At the lowest point of a drone's 50 L retardant tank a threaded neck points down. One part must close it and share out the liquid.

- Datum: the neck's seat on the tank, measured downward.
- The neck has an M68 × 3 outside thread, ends at 22 mm and has a 56 mm bore. A 2 mm rubber gasket is squeezed to 1.6 mm on its end.
- Two pumps draw from opposite sides through hose barbs, centred 33 mm down. A drain cock goes between them at the same height. The neck is welded to the tank with this cap screwed home, so that the barbs face the pumps.
- A level switch enters from below, on the axis.
- All four fittings have M10 × 1 stubs, 20 mm long, which must be fully held.
- Once its hoses are off, it is unscrewed by hand, in gloves, to clean the tank. The liquid is salty; its head is under 0.4 m.
- 120 a year.

Pressure is slight: 0.4 m of liquid on a 56 mm bore pushes with about 10 N. Salt, thread length and grip decide the shape. I turn it from polypropylene bar, which salt does not attack. An injection mould with an inside thread and side ports would not pay at 120 a year.

A 44 mm chamber feeds all ports. Round it the cap is 84 mm across, so each side port has (84 − 44) / 2 = 20 mm of thread, two diameters, which plastic needs. The chamber ends at 41 mm and the cap at 61 mm, which gives the level switch the same 20 mm.

The gasket's seat lies at 23.6 mm: the neck's 22 mm plus 1.6 mm of squeezed rubber. A relief behind the thread keeps the gasket in place when the cap is off.

Twelve flutes give a gloved hand its grip. They are turned 15° from the ports, so none cuts into a port's thread.

The part in CadQuery (millimetres):

```python
"""Outlet cap, drawn upside down: z = 0 is the neck's seat on the tank, and +z points down on the drone.
Its ports take the level switch, the two pumps' barbs and the drain cock."""

import cadquery as cq

RELIEF_W = 6
NECK_THREAD = 68
NECK_H = 22
GASKET_SEATED = 1.6
CAP_D, CAP_FROM, CAP_FLUTES, CAP_FLUTE_D, CAP_FLUTE_PCD = 84, 6, 12, 12, 92
CAP_SEAT = NECK_H + GASKET_SEATED
OUTLET_CAP_TOP = 61
OUTLET_ROOM = 41
OUTLET_ROOM_D = 44
OUTLET_PORT_Z = 33
PORT_D = 10
CAP_RIM = [(CAP_D / 2 - 1, CAP_FROM), (CAP_D / 2, CAP_FROM + 1)]
OUTLET_CAP_OUT = [(CAP_D / 2, OUTLET_CAP_TOP - 8), (CAP_D / 2 - 8, OUTLET_CAP_TOP)]


def disc(diameter, start, end):
    return cq.Workplane("XY", origin=(0, 0, start)).circle(diameter / 2).extrude(end - start)


def tank_cap(outline, top):
    """A fluted cap; the thread's relief holds the gasket."""
    flutes = (
        cq.Workplane("XY")
        .polarArray(CAP_FLUTE_PCD / 2, 180 / CAP_FLUTES, 360, CAP_FLUTES)
        .circle(CAP_FLUTE_D / 2)
        .extrude(top + 1)
    )
    return (
        cq.Workplane("XZ")
        .polyline([(0, CAP_FROM), *CAP_RIM, *outline, (0, top)])
        .close()
        .revolve(360, (0, 0, 0), (0, 1, 0))
        .cut(disc(NECK_THREAD, CAP_FROM, CAP_SEAT))
        .cut(disc(NECK_THREAD + 1, CAP_SEAT - RELIEF_W, CAP_SEAT))
        .cut(flutes)
    )


side_ports = cq.Workplane("XZ", origin=(0, 0, OUTLET_PORT_Z)).circle(PORT_D / 2).extrude(CAP_D, both=True)
back_port = cq.Workplane("YZ", origin=(0, 0, OUTLET_PORT_Z)).circle(PORT_D / 2).extrude(-CAP_D)

cap = (
    tank_cap(OUTLET_CAP_OUT, OUTLET_CAP_TOP)
    .cut(disc(OUTLET_ROOM_D, CAP_SEAT, OUTLET_ROOM))
    .cut(disc(PORT_D, CAP_FROM, OUTLET_CAP_TOP + 1))
    .cut(side_ports)
    .cut(back_port)
)

result = cap
```
